At the rear of a welding torch, current, gas and wire must pass from the supply hose into the bent copper neck.

Datum: shoulder of the hose's power pin, behind its thread; forward is positive.
- Power pin: M12 × 1 thread, 12 mm long.
- Neck: copper tube, 12 mm outside and 6 mm bore, starting at 28 mm. It must never loosen or leak, and may be changed together with this part.
- Surrounding insulating sleeve: 17 mm bore from 0 to 6 mm, then 20 mm.
- An insulating 4 mm dowel comes in from the side at 21 mm, to 6.7 mm from the axis, and sets the angle.
- An insulating bush begins at 48.2 mm.
- A 4 mm wire liner runs through the middle.
- Current: 350 A.

The yearly need is 400, plus spares.

Brass C360 conducts well enough here, cuts clean threads and takes silver brazing, so the core is turned from it. Its thinnest current path is round the pin's thread: π/4 × (16.9² − 12²) ≈ 111 mm², or about 3.2 A/mm² at 350 A.

The rear is threaded M12 × 1 for 14 mm. A 6 mm passage then leads liner and gas to a 12.1 mm socket, 20 mm deep. The 0.05 mm gap round the neck draws in the filler, and the long joint holds the neck and seals the gas.

Outside, the first 6 mm are 16.9 mm across and pass through the sleeve's narrow part. The shoulder in front of them stops the core. The rest is 20.05 mm, a light press in the sleeve, with a tapered start. A 4 mm dimple, 3.5 mm deep, takes the dowel and stays clear of the gas passage. The core ends at 48 mm, just before the bush.

CAD program (build123d, mm):

```python
"""Torch body. Its axis is z, and +z is forward; the brief's datum, the power pin's shoulder, lies at z = 216 (CORE_X)."""

import math
from collections import namedtuple
from build123d import *

STOCK = 3  # machining stock on castings
LEAD = 0.8  # lead-in of milled seats
BREAK = 0.5  # chamfer of turned edges
PRESS = 0.05
PITCH = {3: 0.5, 4: 0.7, 5: 0.8, 6: 1, 8: 1.25, 10: 1.5, 12: 1.75}
DRILL_POINT, JIG_POINT = 140, 118
AXES = {"X": ((1, 0, 0), (0, 1, 0), (0, 0, 1)), "Y": ((0, 1, 0), (1, 0, 0), (0, 0, 1)), "Z": ((0, 0, 1), (1, 0, 0), (0, 1, 0))}
Flat = namedtuple("Flat", "name way level rim height", defaults=(STOCK + 1,))
Seat = namedtuple("Seat", "name way level d height centre fit", defaults=((0, 0), False))
Boss = namedtuple("Boss", "name way level d height centre")  # a spigot: what stands round it is cut away
Pocket = namedtuple("Pocket", "name way level rim height")
Holes = namedtuple("Holes", "name way level spots d depth kind pitch", defaults=("drill", 0))


def polar(radius, angle, centre=(0, 0)):
    return (centre[0] + radius * math.cos(math.radians(angle)), centre[1] + radius * math.sin(math.radians(angle)))


def at(way, level, centre=(0, 0), turn=0):
    """The plane at that level which looks along way; its x lies turn degrees from u toward v."""
    n, u, v = (Vector(a) for a in AXES[way[1]])
    along_u, along_v = polar(1, turn)
    return Plane(n * level + u * centre[0] + v * centre[1], u * along_u + v * along_v, n if way[0] == "+" else -n)


def wrapped(rim, grow=0):
    """The face whose edge runs anticlockwise round the circles (u, v, r); a negative r is a hollow corner."""
    rim = [(u, v, r + grow) for u, v, r in rim]
    if len(rim) == 1:
        return Face(Wire.make_circle(rim[0][2], at("+Z", 0, rim[0])))
    normals = [math.degrees(math.atan2(b[1] - a[1], b[0] - a[0]) - math.acos((a[2] - b[2]) / math.dist(a[:2], b[:2]))) for a, b in zip(rim, rim[1:] + rim[:1])]
    edges = []
    for k, (a, b) in enumerate(zip(rim, rim[1:] + rim[:1])):
        come, go = normals[k - 1], normals[k]
        sweep = (go - come) % 360 if a[2] > 0 else -((come - go) % 360)
        edges.append(Edge.make_three_point_arc(*(polar(a[2], come + sweep * f, a) for f in (0, 0.5, 1))))
        edges.append(Edge.make_line(polar(a[2], go, a), polar(b[2], go, b)))
    return Face(Wire(edges))


def prism(axis, rim, start, end, grow=0, edges=(0, 0), draft=0):
    """The rim extruded along an axis from start to end, with these edge radii there, and narrowing by draft."""
    plane = at("-Y" if axis == "Y" else "+" + axis, start)
    way = Vector(AXES[axis][0]) * math.copysign(1, end - start)
    outline = plane * wrapped(rim, grow)
    with BuildPart() as block:
        extrude(outline if outline.normal_at().dot(way) > 0 else -outline, amount=abs(end - start), taper=draft)
        for radius, side in zip(edges, (0, -1)):
            if radius:
                fillet(block.faces().sort_by(Axis((0, 0, 0), way))[side].edges(), radius)
    return block.solid()


def revolved(axis, profile, centre=(0, 0)):
    """A round body from its half section: corners (radius, level), or (radius, level, rounding)."""
    with BuildPart() as part:
        with BuildSketch(Plane.XZ) as half:
            Polygon(*[p[:2] for p in profile], align=None)
            for p in profile:
                if len(p) > 2:
                    fillet(half.vertices().sort_by_distance((p[0], p[1], 0))[0], p[2])
        revolve(axis=Axis.Z)
    return at("+" + axis, 0, centre) * part.solid()


def stepped(start, outside, inside=(), chamfer=BREAK):
    """Half section of a turned piece. Steps are (diameter, end level), or (diameter, end diameter, end level) for a cone; every square edge is broken."""
    def side(steps):
        points, level = [], start
        for step in steps:
            points += [p for p in ((step[0] / 2, level), (step[-2] / 2, step[-1])) if p not in points[-1:]]
            level = step[-1]
        return points
    loop = side(outside) + side(inside or [(0, outside[-1][-1])])[::-1]
    profile = []
    for before, corner, after in zip(loop[-1:] + loop, loop, loop[1:] + loop[:1]):
        come, go = Vector(corner) - Vector(before), Vector(after) - Vector(corner)
        size = min(chamfer, come.length / 3, go.length / 3)
        square = corner[0] and come.normalized().cross(go.normalized()).Z > 0.9
        profile += [tuple(Vector(corner) - come.normalized() * size)[:2], tuple(Vector(corner) + go.normalized() * size)[:2]] if square else [corner]
    return profile


def tap_drill(holes):
    """Diameter and depth of the hole under a thread."""
    pitch = holes.pitch or PITCH[holes.d]
    return {8: 6.8, 12: 10.2}.get(holes.d, holes.d - pitch) if not holes.pitch else holes.d - pitch, holes.depth + 2 * pitch


def cutters(feature):
    """The room that a machined feature takes."""
    sign = 1 if feature.way[0] == "+" else -1
    if isinstance(feature, (Flat, Pocket)):
        return [prism(feature.way[1], feature.rim, feature.level, feature.level + sign * feature.height)]
    r = feature.d / 2
    if isinstance(feature, Boss):
        top = feature.height
        return [at(feature.way, feature.level, feature.centre) * revolved("Z", [(r, 0), (r + 50, 0), (r + 50, top + STOCK + 1), (r - LEAD, top + STOCK + 1), (r - LEAD, top), (r, top - LEAD)])]
    if isinstance(feature, Seat):
        mouth = [(r, feature.height - LEAD), (r + LEAD, feature.height)] if feature.fit else [(r, feature.height)]
        return [at(feature.way, feature.level, feature.centre) * revolved("Z", [(0, 0), (r, 0), *mouth, (0, feature.height)])]
    side, point = [(r, 0), (r, -feature.depth)], 0
    if feature.kind == "tap":
        d, depth = tap_drill(feature)
        side += [(d / 2, -feature.depth), (d / 2, -depth)]
    if feature.kind in ("tap", "blind ream", "dimple"):
        point = side[-1][0] / math.tan(math.radians(JIG_POINT if feature.kind == "dimple" else DRILL_POINT) / 2)
    hole = revolved("Z", [(0, 0), *side, (0, side[-1][1] - point)])
    return [at(feature.way, feature.level, spot) * hole for spot in feature.spots]


def machine(features):
    """Cuts the features out of the part that is being built."""
    for feature in features:
        add(cutters(feature), mode=Mode.SUBTRACT, clean=False)


def tooth_gaps(gear):
    """The gaps between involute teeth of 20 degrees; a tooth stands on +x."""
    m, pitch = gear.module, gear.module * gear.teeth / 2
    base, root, top = pitch * math.cos(math.radians(20)), pitch - 1.25 * m, pitch + 1.1 * m
    involute = lambda r: math.tan(math.acos(base / r)) - math.acos(base / r)
    half_gap = lambda r: math.degrees((math.pi / 2 * m + gear.backlash) / (2 * pitch) - involute(pitch) + involute(r))
    foot = max(base, pitch - 0.9 * m)
    flank = [(r, half_gap(r)) for r in (foot, (2 * foot + top) / 3, top)]
    floor = min(flank[0][1], math.degrees(0.42 * m / root))
    with BuildPart() as gap:
        with BuildSketch(Plane.XY.offset(gear.start - 0.1)):
            with BuildLine():
                for side in (1, -1):
                    ThreePointArc(*(polar(r, side * a) for r, a in flank))
                Polyline(polar(foot, flank[0][1]), polar(root, floor), polar(root, -floor), polar(foot, -flank[0][1]))
                Polyline(polar(top, flank[2][1]), (top + m, 0), polar(top, -flank[2][1]))
            make_face()
        extrude(amount=gear.end - gear.start + 0.2)
    return [Rot(0, 0, 360 * (k + 0.5) / gear.teeth) * gap.solid() for k in range(gear.teeth)]


Turned = namedtuple("Turned", "start outside inside features chamfer", defaults=((), (), BREAK))


def blank(piece):
    return revolved("Z", stepped(piece.start, piece.outside, piece.inside, piece.chamfer))


NECK_D = 12
NECK_BORE = 6
NECK_START = 244
CORE_D = 20
CORE_X = 216
CORE_END = 264
PIN_THREAD = 12
SHELL_X = 222
CORE_DOWEL = (4, 10)
CORE_DOWEL_X = 237
RIB_D = 17
NECK_SOCKET = NECK_D + 0.1
TORCH_BODY = Turned(CORE_X, [(RIB_D - 0.1, SHELL_X), (CORE_D - 1, CORE_D + PRESS, SHELL_X + 1), (CORE_D + PRESS, CORE_END)],
                    [(PIN_THREAD, CORE_X + 14), (PIN_THREAD - 1, CORE_X + 17), (NECK_BORE, NECK_START), (NECK_SOCKET, CORE_END - 0.5), (NECK_SOCKET, NECK_SOCKET + 1, CORE_END)],
                    [Holes("dowel", "+X", (CORE_D + PRESS) / 2, [(0, CORE_DOWEL_X)], CORE_DOWEL[0], 3.5, "dimple")], 0.1)
piece = TORCH_BODY
gear = None
keyway = None

with BuildPart() as part:
    add(blank(piece))
    machine(piece.features)
    if gear:
        add(tooth_gaps(gear), mode=Mode.SUBTRACT)
    if keyway:
        with Locations((keyway.to / 2, 0, 0)):
            Box(keyway.to, keyway.width, 1000, mode=Mode.SUBTRACT)

result = part.solid()
```
